A plate that hangs a motor under a slider's bearing block and carries a belt cover. Heights are from the slider's mounting face, sides from its centre, seen from the front.

- Front face meets the block: M3 threads at ±17.5, 22 and 34 high; 3.05 mm dowel holes at ±18, 9 high.
- A 26 mm square retainer on the block, its corners rounded to 4.5, centred 23 high, stands 5.7 mm proud with its screws. The ball screw's end passes through its middle and carries a 26 mm pulley, which starts 9.5 mm behind the block.
- The motor flange meets the same face. Its axis is at -28 and must move 1 mm down and 4.5 up to set and change the belt. M3 threads at ±17.5, 5 below and 8.5 above the axis; pilot 26.8 square, its corners rounded to 10, 2 proud. A 26 mm pulley passes through.
- Behind: cover screws M3 at ±17.5, heights 40.2 and -49.2; 3 mm pegs, 2 long, at -17.7 / -8.5 and 17.7 / -0.5.
- Belt pull 24 N; motor unit about 0.6 kg.
- Room: 48 wide, from 50 down to -65.
- 6,000 a year.

The loads are small, but the motor must slide straight and stay parallel to the screw, so the plate is flat 6061-T6 bar, milled in two set-ups and anodised. It needs no tool of its own.

It is 10 mm thick. Screw heads sink 3.5 mm, which leaves 6.5 mm under them and keeps the rear face clear for the belt.

The upper window, 27 mm square, clears the retainer by 0.5 mm all round. The lower one is equally wide but 32.5 mm tall. The flange's pilot slides in it with 0.2 mm of play, which guides the motor up and down. Its flats are only 6.8 mm long, so the motor can still turn about 1.7° on its own axis. That does not harm the belt, but the motor is held square while its screws are tightened. Four slots with 5.5 mm of travel let its screws follow, and their sunk steps are slotted too.

Two dowels press into 2.97 mm holes in the front face and fix the plate on the block. The belt cover's pegs enter 3.2 mm holes.

The part in CadQuery (millimetres):

```python
"""Motor plate. Its origin lies on the face that meets the bearing block, level with the mounting face."""

import math
import cadquery as cq

MOUNT_Z = 56.5  # mounting face above the underside of the motor plate
SCREW_H = 23
CENTRES = 51  # from the ball screw down to the motor
MOTOR_H = SCREW_H - CENTRES
LEAD_IN = 0.3  # chamfer at the mouth of holes and seats
CLEAR = {2: 2.2, 2.5: 2.8, 3: 3.4, 4: 4.5}
SINK_D, SINK_DEPTH = 6, 3.5
DRILL_POINT = 140
DOWELS = [(-18, 9), (18, 9)]
DOWEL_DEPTH = 4.5
DOWEL_PRESS = 2.97
CASE_W, CORNER = 42.6, 1  # width of motor plate and motor unit; their corner chamfer, and the block's
BLOCK_H = 44.5
PLATE_SCREWS = [(side * 17.5, 34) for side in (-1, 1)]
PLATE_SCREWS_BLIND = [(side * 17.5, 22) for side in (-1, 1)]
PLATE_T = 10
WINDOW_W, WINDOW_R = 27, 4.5  # windows for the retainer and the motor's pulley
FLANGE_SCREWS = [(side * 17.5, z) for side in (-1, 1) for z in (-5, 8.5)]  # from the motor's axis
TIGHTEN, SLACKEN = 1, 4.5  # the motor goes down its slots to tension the belt, and up to let it over the flanges
SLOT_TRAVEL, SLOT_H = TIGHTEN + SLACKEN, MOTOR_H + (SLACKEN - TIGHTEN) / 2
LID_TOP = 43.5
LID_FOOT = -52.5
LID_MID = (LID_TOP + LID_FOOT) / 2
LID_SCREW = (17.5, 44.7)
LID_PEGS = [(-17.7, -4), (17.7, 4)]
LID_PEG_L = 2
LID_PEG_HOLE = 3.2


def facing_rear(y):
    return cq.Workplane(cq.Plane(origin=(0, y, 0), xDir=(-1, 0, 0), normal=(0, 1, 0)))


def point_length(d):
    return d / 2 / math.tan(math.radians(DRILL_POINT / 2))


def drilled(d, depth, lead_in):
    """A drilled or reamed hole, from z = 0 down."""
    return (
        cq.Workplane("XZ")
        .polyline([
            (0, 0),
            (d / 2 + lead_in, 0),
            (d / 2, -lead_in),
            (d / 2, -depth),
            (0, -depth - point_length(d)),
        ])
        .close()
        .revolve(360, (0, 0, 0), (0, 1, 0))
        .val()
    )


LID_SCREWS = [(x * LID_SCREW[0], LID_MID + z * LID_SCREW[1]) for x in (-1, 1) for z in (-1, 1)]

plate = (
    cq.Workplane("XY", origin=(0, 0, -MOUNT_Z))
    .box(CASE_W, PLATE_T, BLOCK_H + MOUNT_Z, centered=(True, False, False))
    .edges("|Y").chamfer(CORNER)
    .faces("|Y").edges().chamfer(LEAD_IN)
)

for h, travel in ((SCREW_H, 0), (SLOT_H, SLOT_TRAVEL)):
    window = (
        cq.Workplane("XY", origin=(0, 0, h))
        .box(WINDOW_W, PLATE_T, WINDOW_W + travel, centered=(True, False, True))
        .edges("|Y").fillet(WINDOW_R)
    )
    plate = plate.cut(window)

rear = facing_rear(PLATE_T)
plate = (
    plate.copyWorkplane(rear)
    .pushPoints(PLATE_SCREWS + PLATE_SCREWS_BLIND)
    .cboreHole(CLEAR[3], SINK_D, SINK_DEPTH)
)
plate = plate.copyWorkplane(rear).pushPoints(LID_SCREWS).hole(3)

peg_hole = drilled(LID_PEG_HOLE, LID_PEG_L + 0.5, LEAD_IN)
plate = (
    plate.copyWorkplane(rear)
    .pushPoints([(-x, LID_MID + z) for x, z in LID_PEGS])
    .cutEach(lambda loc: peg_hole.moved(loc), True)
)

for width, depth in ((CLEAR[3], PLATE_T), (SINK_D, SINK_DEPTH)):  # slots that tension the belt
    plate = (
        plate.copyWorkplane(rear)
        .pushPoints([(x, SLOT_H + z) for x, z in FLANGE_SCREWS])
        .slot2D(SLOT_TRAVEL + width, width, 90)
        .cutBlind(-depth)
    )

dowel_hole = drilled(DOWEL_PRESS, DOWEL_DEPTH, LEAD_IN)
plate = (
    plate.copyWorkplane(cq.Workplane("XZ"))
    .pushPoints(DOWELS)
    .cutEach(lambda loc: dowel_hole.moved(loc), True)
)

result = plate
```
